- Left half of the casing round a lift column full of electronics.
- Datum: lift screw's axis, x right, y back; z from the floor.
- Casing: x from -165, y -89 to 295, z 180 to 1940. The other half begins at x -58 in front and x 55 behind.
- In front a 40 thick neck, centred on x -58, runs between z 240 and 1860. A bonded lip seal, 44 wide, closes the gap round it.
- Threads M4 behind the left side: y -27 and 233, z 194 and 1930.
- Cables enter from the left at y 63 to 143, up to z 204.
- Detector heads pass 42 mm from the left side, their hoses 25 mm.
- Power supplies and drives inside give off heat.
- One person must be able to lift it off. 40 a year.

Height and handling decide the material. The blank is about 0.69 x 1.76 m; in 2 mm aluminium it weighs some 6 kg, in steel it would be three times that. It is laser-cut and bent twice, with 20 mm corners. It needs no mould.

The left side stays flat, since the heads pass close by; only four low screw heads stand on it.

In front the sheet is cut back to x -88 between z 215 and 1900. That gives half of a 60 mm slot, with 10 mm beside the neck, 40 mm above its run and 25 mm below. A finger needs the 25 mm, as the neck pushes the lip open there: a slot that ended at z 230 would leave only 10 mm and could crush it. The other half's slot still ends there. Before the sheets are cut, the designers of the other half and of the seal must match this, with a slot down to z 215 and a seal that reaches 15 mm lower, to z 205. The model below leaves out the seal. Above and below, the sheet reaches the seam, so the two halves close the column there.

The rear face has two groups of eight vents, round z 400 and z 1700, so warm air rises through the column. Each vent is 120 x 5, too narrow for a finger. A notch at the foot passes the cables, and a hole at the back takes an earth screw.

CAD program (CadQuery, mm):

```python
"""Left column cover."""

import cadquery as cq

M4_CLEARANCE = 4.5
SLIDE_TOP = 162
COLUMN_X0, COLUMN_X1, COLUMN_Y0, COLUMN_Y1, COLUMN_R, COLUMN_SHEET = -165, 275, -89, 295, 20, 2
CAP_Z = 1940
SEAM = 1
LIFT_SLOT_X = -58
LIFT_SLOT_W = 60
LIFT_SLOT_Z0 = 215  # leaves a finger's gap of 25 under the neck's lowest point
LIFT_SLOT_Z1 = 1900
COLUMN_MID = ((COLUMN_X0 + COLUMN_X1) / 2, (COLUMN_Y0 + COLUMN_Y1) / 2)
COLUMN_W = COLUMN_X1 - COLUMN_X0
PLATE_T = 20
FOOT_SEAT_DEPTH = 2
FOOT_PLATE_Z = SLIDE_TOP - FOOT_SEAT_DEPTH
CORE_Z0, CORE_Z1 = FOOT_PLATE_Z + PLATE_T, CAP_Z - PLATE_T
NOTCH_Y = COLUMN_MID[1]
NOTCH_W = 80
NOTCH_H = 24
TAB_SCREW_Z = 14
TAB_YS = (COLUMN_MID[1] - 130, COLUMN_MID[1] + 130)
VENT_W, VENT_L, VENT_PITCH, VENT_COUNT, VENT_X, VENT_ZS = 5, 120, 14, 8, 100, (400, 1700)


def block(x, y, z):
    return cq.Workplane("XY", origin=(x[0], y[0], z[0])).box(x[1] - x[0], y[1] - y[0], z[1] - z[0], centered=False)


def column(margin=0):
    return (
        block(
            (COLUMN_X0 + margin, COLUMN_X1 - margin),
            (COLUMN_Y0 + margin, COLUMN_Y1 - margin),
            (CORE_Z0, CAP_Z),
        )
        .edges("|Z")
        .fillet(COLUMN_R - margin)
    )


side = -1

front_seam, back_seam, far = LIFT_SLOT_X + side * SEAM / 2, COLUMN_MID[0] + side * SEAM / 2, -side * COLUMN_W

vents = (
    cq.Workplane("XZ", origin=(0, COLUMN_Y1, 0))
    .pushPoints([
        (COLUMN_MID[0] + side * VENT_X, z + (i - (VENT_COUNT - 1) / 2) * VENT_PITCH)
        for z in VENT_ZS
        for i in range(VENT_COUNT)
    ])
    .slot2D(VENT_L, VENT_W)
    .extrude(5, both=True)
)
side_holes = (
    cq.Workplane("YZ", origin=(COLUMN_X0, 0, 0))
    .pushPoints([(y, z) for y in TAB_YS for z in (CORE_Z0 + TAB_SCREW_Z, CORE_Z1 + PLATE_T / 2)])
    .circle(M4_CLEARANCE / 2)
    .extrude(COLUMN_SHEET + 1, both=True)
)
earth_hole = (
    cq.Workplane("XZ", origin=(COLUMN_MID[0] + side * 25, COLUMN_Y1, 300))
    .circle(M4_CLEARANCE / 2)
    .extrude(COLUMN_SHEET + 1, both=True)
)

cover = (
    column()
    .cut(column(COLUMN_SHEET))
    .cut(block((front_seam, far), (COLUMN_Y0, COLUMN_MID[1]), (0, CAP_Z)))
    .cut(block((back_seam, far), (COLUMN_MID[1], COLUMN_Y1), (0, CAP_Z)))
    .cut(block(
        (LIFT_SLOT_X - LIFT_SLOT_W / 2, LIFT_SLOT_X + LIFT_SLOT_W / 2),
        (COLUMN_Y0 - 5, COLUMN_Y0 + 5),
        (LIFT_SLOT_Z0, LIFT_SLOT_Z1),
    ))
    .cut(vents)
    .cut(block(
        (COLUMN_X0 - 5, COLUMN_X0 + 5),
        (NOTCH_Y - NOTCH_W / 2, NOTCH_Y + NOTCH_W / 2),
        (0, CORE_Z0 + NOTCH_H),
    ))  # cable way from the foot
    .cut(side_holes)
    .cut(earth_hole)
)

result = cover
```
